Two similar cable sockets stand side by side on a robot's deck, and crews plug them in wearing gloves. The radio's socket needs a surround that guards its foot and shows at a glance that the green plug belongs there.
- Datum: the socket's axis on the deck.
- The socket's hexagon is 20 mm across flats and 3 mm high. The plug's ring is 20 mm across and comes down to 5 mm above the deck.
- The deck offers four M3 threads at ±12, ±12 mm.
- A heat sink begins 28 mm in front of the axis.
- Rain, washing down and boots.
- 40 a year; the socket is already in place when this part goes on.

A flat plate is enough, so I laser-cut it from 2 mm 5052 sheet and anodise it green to match the plug. The colour can't peel off as a label would.

The hole is 23.5 mm. The hexagon measures 23.1 mm over its corners, so the plate drops over the socket whichever way its flats point.

The outline is 32 mm square with 3 mm corner radii. That leaves 2.3 mm of metal outside the 3.4 mm screw holes and 12 mm to the heat sink. Between each screw hole and the middle hole there is 3.5 mm.

At 2 mm the plate stays below the 3 mm hexagon. Low button heads end under 4 mm, so the plug's ring turns above them without touching.

CAD program (CadQuery, mm):

```python
"""Socket flange. Guards the radio's socket."""

import cadquery as cq

SOCKET_FLANGE, SOCKET_FLANGE_SCREW = (32, 2), 12
CLEAR = {2: 2.4, 2.5: 2.9, 3: 3.4, 4: 4.5, 5: 5.5, 6: 6.6, 8: 9}


def corners(x, y):
    return [(-x, -y), (x, -y), (x, y), (-x, y)]


side, thickness = SOCKET_FLANGE
flange = (
    cq.Workplane("XY")
    .box(side, side, thickness, centered=(True, True, False))
    .edges("|Z")
    .fillet(3)
    .faces(">Z")
    .workplane(origin=(0, 0, thickness))
    .hole(23.5)
    .faces(">Z")
    .workplane(origin=(0, 0, thickness))
    .pushPoints(corners(SOCKET_FLANGE_SCREW, SOCKET_FLANGE_SCREW))
    .hole(CLEAR[3])
)

result = flange
```
